Please design the left-hand upright member that ties the switch gear to the cabinet and earths it. Heights are from the cabinet's underside and distances are left of its centre.

- Cabinet post, behind: outer face at 562; M10 at 539, heights 420, 1080, 1660.
- Insulating bars, behind: M10 at 478, heights 1026, 1124, 1439.
- Steel beam, behind: M10 at 478, heights 440, 640.
- Two bearing brackets, in front: M10 at 478, heights 910, 990, 1323, 1403.
- Cable gland M20 × 1.5 at 470, height 1054.5, passing between two bars.

Everything behind it shares one flat plane. Live metal reaches out to 415 at that plane, and to 424 from 38 mm in front of it; it needs 25.4 mm of air. Allow 250 kg of gear hanging on the member. It works indoors and is painted; 150 a year.

Every neighbour lies flat against its rear or front face, so the part is a flat strip with a single stiffening flange. Mild steel S235, 5 mm thick, is laser cut and bent once.

The inner edge stands at 450 mm, which leaves 35 mm to the live metal beside it. The metal at 424 is 26 mm away sideways but also 33 mm in front of the strip, so 42 mm off. The bolts' 1 mm of play in their holes spoils neither gap. The outer edge is flush with the post at 562. There a 42 mm flange turns forward, away from the bars, and stiffens the strip along its height. It runs from 376 to 1696 mm, past the end bolts.

The gear hangs 61 mm inboard of the post bolts: 2.5 kN × 61 mm = 150 N·m. Spread over end bolts 1,240 mm apart, that is only about 120 N sideways.

M10 holes are 11 mm. Those near the bend are drilled after folding, so that they stay round. The gland's thread is cut straight into the 5 mm plate, about three turns, which holds a light gland without a nut in the narrow space behind. The paint is masked round the bolts to post and beam, for the earth path.

CAD program (OpenSCAD, mm):

```openscad
// Left side member. x = 0 is its inner edge, 450 left of the cabinet's centre, and x runs to the right;
// y = 0 is its rear face, and the front is toward -y; z is the height above the cabinet's underside.

$fn = 96;

RAIL_X = 562;
INNER_BOLT_X = 539;
GLAND_AT = [-470, 1054.5];  // the wiring passes through the side members
GLAND_THREAD = [20, 6];
NORMAL_Z = 1363;
EMERGENCY_Z = 950;
STATIONS = [NORMAL_Z, EMERGENCY_Z];
MEMBER_X = 450;
MEMBER_T = 5;
MEMBER_Z0 = 376;
MEMBER_Z1 = 1696;
MEMBER_BOLT_Z = [420, 1080, 1660];
MEMBER_DEPTH = 42;
BAR_BOLT_X = 478;
MIDDLE_Z = 1124;
FIXED_Z = 76;
BRACKET_BOLT_Z = [-40, 40];
BEAM_END_Z = [440, 640];
BAR_END_Z = concat([for (z = STATIONS) z + FIXED_Z], [MIDDLE_Z]);
eps = 0.1;

function x(across) = MEMBER_X - across;

function arc(centre, r, from, to, steps = 24) =
    [for (i = [0:steps])
        let (a = from + (to - from) * i / steps)
        centre + r * [cos(a), sin(a)]];

// The section of the folded sheet; the inside radius is t.
module folded(t) {
    bend = [x(RAIL_X) + 2 * t, -2 * t];
    polygon(concat(
        [[x(RAIL_X), -MEMBER_DEPTH]],
        arc(bend, 2 * t, 180, 90),
        [[0, 0], [0, -t]],
        arc(bend, t, 90, 180),
        [[x(RAIL_X) + t, -MEMBER_DEPTH]]
    ));
}

// Holes through the web, at (x, z).
module holes(d, centres) {
    for (c = centres)
        translate([c[0], eps, c[1]])
            rotate([90, 0, 0])
                cylinder(d = d, h = MEMBER_T + 2 * eps);
}

difference() {
    translate([0, 0, MEMBER_Z0])
        linear_extrude(height = MEMBER_Z1 - MEMBER_Z0)
            folded(MEMBER_T);

    holes(11, [for (z = MEMBER_BOLT_Z) [x(INNER_BOLT_X), z]]);
    holes(11, [for (z = concat(BAR_END_Z, BEAM_END_Z)) [x(BAR_BOLT_X), z]]);
    holes(11, [for (z = STATIONS, dz = BRACKET_BOLT_Z) [x(BAR_BOLT_X), z + dz]]);
    holes(GLAND_THREAD[0], [[x(-GLAND_AT[0]), GLAND_AT[1]]]);
}
```
